Lower half of a gas-tight insulating housing for a 12 kV three-pole indoor switch, 1,500 a year. Datum, in mm: rotor axis at the middle pole; x right, y rearward, z up.

- Blades: 108 radius, poles at y 0, ±210.
- Upper half: joint at z 47; M8 bolts at x ±150, y ±52.5, ±157.5, ±262.5 and x ±77, y ±331; 8 mm dowels at (147, −105), (−147, 105); 5 mm cord.
- Copper terminals, 31.75 across: at each pole, z −142 to −207, and left, z 7, x −122 to −164.
- Front, y −348: shaft sleeve 50.8 across; valve port 33 across at x 111, z −29; M8 points at (35, −74), (37, 37), (−70, −74), (−112, 35), (±131, 7).
- Rear bearing block: 44 x 12, from y 296.
- Inside: contacts 40 wide, bolted to the terminals; adsorbent can 40 across, standing at x 0, y −105, z −136.
- Rails under z 28; M8 at x ±155, y 337.

SF6 at 0.45 bar gauge, evacuated first; internal faults vent rearward. −25 to 40 °C.

This half has to insulate, hold gas for life and carry the terminals. I cast it in epoxy by pressure gelation round the terminals, sleeve, valve port and M8 inserts, so none of them needs a separate seal in the wall.

The room is 122 mm in half width and leaves more than 10 mm beside the blades. Walls are about 11 mm, but only 7 to 8 mm at the room's rounded corners. The front is solid, 52 mm thick, to hold the sleeve, so the mould must be fed there while the resin gels.

A 19 mm ledge takes the joint bolts and rests on the rails. Its groove is 3.9 mm deep, so the 5 mm cord is squeezed by 1.1 / 5 = 22 %.

Each lower terminal stands in a shroud with a 60 mm deep pocket round it. The surface path from live copper must run up the core and down the shroud.

At the rear, a disc 70 mm across and 2 mm thick is meant to break first. Filled, it carries 0.75 x 0.045 x 35² / 2² = 10 MPa. Evacuation is harder on it, at about 23 MPa, and must be tested.

CAD program (CadQuery, mm):

```python
"""Lower shell."""

import math
import cadquery as cq

POLE_PITCH = 210
POLES = (-POLE_PITCH, 0, POLE_PITCH)
CLEAR = {4: 4.1, 5: 5.5, 6: 6.4, 8: 9, 10: 11, 12: 13}
JOINT_Z, WALL, DRAFT = 47, 11, 1
TUB_X, TUB_Y, TUB_CORNER, BELLY_Z = 133, 307, 84, -18
LEDGE_X, NOSE_Y, LEDGE_T, LEDGE_HOLE = 167, 348, 19, (155, 337)
SIDE_BOLTS = [(x, 105 * (k - 2.5)) for x in (150, -150) for k in range(6)]
END_BOLTS = [(x, y) for x in (77, -77) for y in (331, -331)]
SHROUD_R, SHROUD_Z, SHROUD_WALL = 68, -215, 8
RIB_W, RIB_Z, BOSS_R, BOSS_X = 31, -122, 19, 160
FIN_T, FIN_Z, FRONT_FINS, REAR_FINS, NOSE_X, NOSE_T, TAIL_FIN_X = 5, -95, (-312, -299), (294, 307, 320), 142, 25, 130
TAIL_X, TAIL_Y, FOOT_T, FOOT_Z, FOOT_SLOT = 117, 375, 9, -88, (352, 13, 20)
BURST_Y, BURST_Z, BURST_D, BURST_T = 286, -72, 70, 2  # breaks at about 5 bar
GROOVE_X = 133
GROOVE_Y = 318
GROOVE_CORNER = 76
GROOVE_W = 6.6
GROOVE_H = 3.9
SIEVE_D = 40
SIEVE_AT = (0, -POLE_PITCH / 2, -136)
ROOM_X, ROOM_Y, ROOM_CORNER = TUB_X - WALL, TUB_Y - WALL, 65
INSERT_D, INSERT_L = 14, 22
DOWEL_D, DOWEL_L, DOWELS = 8, 28, [(147, -105), (-147, 105)]  # line up the shells
LOWER_Z = -142
EARTH_Z = 7
TERMINAL_D = 31.75
LOWER_L = 65
EARTH_L = 42
PROUD = 1  # of the terminals' inner faces over the resin
CONTACT_W = 40
BLOCK_W = 44
BLOCK_T = 12
BLOCK_Z = -24
VALVE_AT = (111, -29)
VALVE_BORE = 5
PORT_BOSS = (28, 52)
VALVE_AF = 28.575
BLACK_Y = -NOSE_Y
BLACK_BOLTS = [(131, EARTH_Z), (-131, EARTH_Z)]
STUDS = [(35, -74), (37, 37), (-70, -74), (-112, 35)]
RELIEF = {8: (6, 2.5), 12: (9.2, 4.15), 16: (13.6, 3.15)}
TERMINAL_STUD, TERMINAL_GROOVE = 25, (27, 12)


def terminal_steps(length):
    """The groove anchors a terminal in the resin and seals it against the gas."""
    land = (length - TERMINAL_GROOVE[1]) / 2
    return [(TERMINAL_D, land), TERMINAL_GROOVE, (TERMINAL_D, land, 1)]


def length_of(steps):
    return sum(step[1] for step in steps)


LOWER_TERMINAL = terminal_steps(LOWER_L)
EARTH_TERMINAL = [(12, TERMINAL_STUD - RELIEF[12][1], 1.2), RELIEF[12], *terminal_steps(EARTH_L)]
SEAL_SLEEVE = [(50.8, 12), (45, 6), (50.8, NOSE_Y - ROOM_Y - 42), (45, 6), (50.8, 18)]
VALVE_PORT = [(33.2, 8, 2.4), (24, 6), (33.2, 26, 2.4)]


def grooves_of(steps):
    return [k for k in range(1, len(steps) - 1) if steps[k][0] < min(steps[k - 1][0], steps[k + 1][0])]


def contour(steps):
    """Corners (radius, z) of a turned piece; ends and shoulders are chamfered, flanks of grooves are not."""
    points, z, grooves = [], 0, grooves_of(steps)
    for k, (d, length, *given) in enumerate(steps):
        edge = given[0] if given else 0.5
        low, high = (edge * (j not in grooves and (not 0 <= j < len(steps) or steps[j][0] < d)) for j in (k - 1, k + 1))
        points += dict.fromkeys([(d / 2 - low, z), (d / 2, z + low), (d / 2, z + length - high), (d / 2 - high, z + length)])
        z += length
    return points


def hexagon(across_flats):
    """Corners of a hexagon, the first on +x."""
    radius = across_flats / 2 / math.cos(math.pi / 6)
    return [(radius * math.cos(k * math.pi / 3), radius * math.sin(k * math.pi / 3)) for k in range(6)]


def plug(steps, across_flats=None):
    """A turned piece without its holes."""
    length = length_of(steps)
    piece = (
        cq.Workplane("XZ")
        .polyline([(0, 0), *contour(steps), (0, length)])
        .close()
        .revolve(360, (0, 0, 0), (0, 1, 0))
    )
    if across_flats:
        piece = piece.intersect(cq.Workplane("XY").polyline(hexagon(across_flats)).close().extrude(length))
    return piece


def level(x, y, corner):
    """A rounded rectangle, by its half sizes."""
    return cq.Sketch().rect(2 * x, 2 * y).vertices().fillet(corner)


def front(piece):
    """Turns the piece's z toward the operator."""
    return piece.rotate((0, 0, 0), (1, 0, 0), 90)


def spread(piece, points):
    """Copies of a piece, one at each point."""
    return cq.Workplane(obj=cq.Compound.makeCompound([piece.val().translate(cq.Vector(*p)) for p in points]))


def block(origin, size, centered):
    return cq.Workplane("XY", origin=origin).box(*size, centered=centered)


def hanging(x, y, thick, bottom, top, corner):
    """A plate across the shell with rounded lower corners."""
    plate = block((0, y, bottom), (2 * x, thick, top - bottom), (True, False, False))
    return plate.edges("|Y and <Z").fillet(corner)


def tub(x, y, corner, top, draft=0):
    height = top - BELLY_Z
    belly = (
        cq.Workplane("XY", origin=(0, 0, BELLY_Z))
        .moveTo(0, -y)
        .lineTo(x - corner, -y)
        .tangentArcPoint((corner, corner))
        .lineTo(x, y - corner)
        .tangentArcPoint((-corner, corner))
        .lineTo(0, y)
        .close()
        .revolve(180, (0, 0, 0), (0, 1, 0))
    )
    plan = cq.Workplane("XY", origin=(0, 0, BELLY_Z))
    if draft:
        grow = height * math.tan(math.radians(draft))
        rim = level(x + grow, y + grow, corner + grow).moved(cq.Location((0, 0, height)))
        walls = plan.placeSketch(level(x, y, corner), rim).loft()
    else:
        walls = plan.placeSketch(level(x, y, corner)).extrude(height)
    return belly.union(walls)


under = JOINT_Z - LEDGE_T
pole_points = [(0, y, 0) for y in POLES]

shell = tub(TUB_X, TUB_Y, TUB_CORNER, under)
shroud = cq.Workplane(obj=cq.Solid.makeCone(SHROUD_R, SHROUD_R + 2, 130, cq.Vector(0, 0, SHROUD_Z)))
shell = shell.union(spread(shroud, pole_points)).edges("%BSPLINE").fillet(8)

tail = cq.Workplane("XY", origin=(0, TAIL_Y / 2, under)).placeSketch(level(TAIL_X, TAIL_Y / 2, 3)).extrude(LEDGE_T)
ledge = (
    cq.Workplane("XY", origin=(0, 0, under))
    .placeSketch(level(LEDGE_X, NOSE_Y, 3))
    .extrude(LEDGE_T)
    .union(tail)
    .faces(">Z")
    .edges()
    .fillet(1.5)
)
shell = shell.union(ledge)

rib_l, rib_h = TUB_X + 5 - SHROUD_R, EARTH_Z - RIB_Z
rib_grow = rib_l * math.tan(math.radians(DRAFT))
rib = (
    cq.Workplane("YZ", origin=(TUB_X + 1 - rib_l, 0, RIB_Z + rib_h / 2))
    .rect(RIB_W + 2 * rib_grow, rib_h + 2 * rib_grow)
    .workplane(offset=rib_l)
    .rect(RIB_W, rib_h)
    .loft()
    .edges()
    .fillet(2)
)
shell = shell.union(spread(rib, pole_points))

for side, radius in ((1, BOSS_R), (-1, BOSS_R + 5)):  # those on the left hold the earth terminals
    boss = (
        cq.Workplane("YZ", origin=(0, 0, EARTH_Z))
        .moveTo(-radius, 0)
        .threePointArc((0, -radius), (radius, 0))
        .lineTo(radius, under + 4 - EARTH_Z)
        .lineTo(-radius, under + 4 - EARTH_Z)
        .close()
        .extrude(side * BOSS_X)
        .faces("|X")
        .edges()
        .fillet(2)
    )
    shell = shell.union(spread(boss, pole_points))

# Finned nose, which carries the drive
for y, thick, inset in [(-NOSE_Y, NOSE_T, 0), (-NOSE_Y, 90, 14), *[(y - FIN_T / 2, FIN_T, 0) for y in FRONT_FINS]]:
    shell = shell.union(hanging(NOSE_X - inset, y, thick, FIN_Z - 10 + inset, under, 70 - inset))
port_boss = (
    cq.Workplane("XZ", origin=(VALVE_AT[0], BLACK_Y, VALVE_AT[1]))
    .circle(PORT_BOSS[0])
    .extrude(-PORT_BOSS[1])
)
shell = shell.union(port_boss)  # a full wall round the valve port

# Finned and slotted rear feet
slot = (
    cq.Workplane("YZ", origin=(TAIL_X - FOOT_T, FOOT_SLOT[0], FOOT_Z))
    .slot2D(2 * FOOT_SLOT[2], FOOT_SLOT[1], 90)
    .extrude(FOOT_T)
)
tail_fin = block((TAIL_FIN_X - 13, 0, FIN_Z), (26, FIN_T, under - FIN_Z), (True, True, False)).edges("|Z").fillet(2)
feet = (
    cq.Workplane("YZ", origin=(TAIL_X - FOOT_T, 0, 0))
    .polyline([(260, under), (260, -50), (REAR_FINS[0], FOOT_Z), (TAIL_Y - 3, FOOT_Z), (TAIL_Y - 3, under)])
    .close()
    .extrude(FOOT_T)
    .edges(">Y and <Z")
    .fillet(3)
    .cut(slot)
    .union(spread(tail_fin, [(0, y, 0) for y in REAR_FINS]))
    .mirror("YZ", union=True)
)
shell = shell.union(feet)
shell = shell.union(
    block((0, TUB_Y - 5, under - 8), (2 * (TAIL_X - FOOT_T), NOSE_Y - TUB_Y + 5, 8), (True, False, False))
)
pad, foot = BLOCK_W / 2 + WALL, BLOCK_Z - 8  # backs the bearing block
shell = shell.union(hanging(pad, ROOM_Y, BLOCK_T + WALL, foot, under, 8))

# Inside
flat = block((0, BURST_Y, BLOCK_Z - 4 - 100), (BURST_D + 14, WALL, 100), (True, False, False))
shell = shell.cut(tub(ROOM_X, ROOM_Y, ROOM_CORNER, JOINT_Z, DRAFT).cut(flat))

floor, bore, end = BELLY_Z - TUB_X - 4, SHROUD_R - SHROUD_WALL, LOWER_Z - LOWER_L + 2
hollow = (
    cq.Workplane("XZ")
    .polyline([(0, SHROUD_Z), (bore, SHROUD_Z), (bore - 2, floor), (30, floor), (27, end), (0, end)])
    .close()
    .revolve(360, (0, 0, 0), (0, 1, 0))
    .edges("%CIRCLE")
    .edges(cq.selectors.RadiusNthSelector(0))
    .fillet(4)
    .edges(">Z")
    .fillet(6)
)
shell = shell.cut(spread(hollow, pole_points))
lower_key = block((0, 8, LOWER_Z - PROUD), (CONTACT_W + 0.6, 58, 12), (True, True, False))
shell = shell.cut(spread(lower_key, pole_points))  # keys the lower contact
earth_key = block((-ROOM_X, 0, EARTH_Z - CONTACT_W / 2 - 0.3 - 42), (8, 30, 42), (True, True, False))
shell = shell.union(spread(earth_key, pole_points))  # keys the earth contact
earth_seat = block((-ROOM_X, 8, EARTH_Z), (2 * PROUD, 58, CONTACT_W + 0.6), True)
shell = shell.cut(spread(earth_seat, pole_points))

sieve_boss = cq.Solid.makeCone(SIEVE_D / 2 + 6, SIEVE_D / 2 + 5, 20, cq.Vector(*SIEVE_AT) - cq.Vector(0, 0, 10))
shell = shell.union(cq.Workplane(obj=sieve_boss))
shell = shell.cut(cq.Workplane("XY", origin=SIEVE_AT).circle(SIEVE_D / 2 + 0.2).extrude(12))

shell = shell.cut(block((0, ROOM_Y, BLOCK_Z), (BLOCK_W + 0.3, 2 * BLOCK_T + 0.2, 90), (True, True, False)))

burst = cq.Solid.makeCone(
    BURST_D / 2, BURST_D / 2 + 2, TUB_Y - BURST_Y, cq.Vector(0, BURST_Y + BURST_T, BURST_Z), cq.Vector(0, 1, 0)
)
shell = shell.cut(cq.Workplane(obj=burst))  # burst zone, venting rearward

groove, island = (
    cq.Workplane("XY", origin=(0, 0, JOINT_Z))
    .placeSketch(level(GROOVE_X + grow, GROOVE_Y + grow, GROOVE_CORNER + grow))
    .extrude(-GROOVE_H)
    for grow in (GROOVE_W / 2, -GROOVE_W / 2)
)
shell = shell.cut(groove.cut(island))

bolt_holes = (
    cq.Workplane("XY", origin=(0, 0, under))
    .pushPoints([*SIDE_BOLTS, LEDGE_HOLE, (-LEDGE_HOLE[0], LEDGE_HOLE[1])])
    .circle(CLEAR[8] / 2)
    .extrude(LEDGE_T)
)
shell = shell.cut(bolt_holes)
dowel_holes = (
    cq.Workplane("XY", origin=(0, 0, JOINT_Z))
    .pushPoints(DOWELS)
    .circle(DOWEL_D / 2 + 0.05)
    .extrude(-(DOWEL_L + 1) / 2)
)
shell = shell.cut(dowel_holes)

insert_body = plug([(INSERT_D, 8), (11, 4), (INSERT_D, INSERT_L - 12)], 13).translate((0, 0, -INSERT_L))
shell = shell.cut(spread(front(insert_body), [(x, BLACK_Y, z) for x, z in STUDS + BLACK_BOLTS]))
shell = shell.cut(spread(insert_body, [(x, y, JOINT_Z) for x, y in END_BOLTS]))

lower_terminal = plug(LOWER_TERMINAL).rotate((0, 0, 0), (0, 1, 0), 180)
shell = shell.cut(spread(lower_terminal, [(0, y, LOWER_Z) for y in POLES]))
earth_terminal = plug(EARTH_TERMINAL).rotate((0, 0, 0), (0, 1, 0), 90)
shell = shell.cut(spread(earth_terminal, [(-ROOM_X - length_of(EARTH_TERMINAL), y, EARTH_Z) for y in POLES]))

shell = shell.cut(front(plug(SEAL_SLEEVE)).translate((0, -ROOM_Y, 0)))

port_seat = (VALVE_AT[0], BLACK_Y + length_of(VALVE_PORT), VALVE_AT[1])
shell = shell.cut(front(plug(VALVE_PORT, VALVE_AF)).translate(port_seat))
shell = shell.cut(cq.Workplane("XZ", origin=port_seat).circle(VALVE_BORE / 2).extrude(-55))

result = shell
```
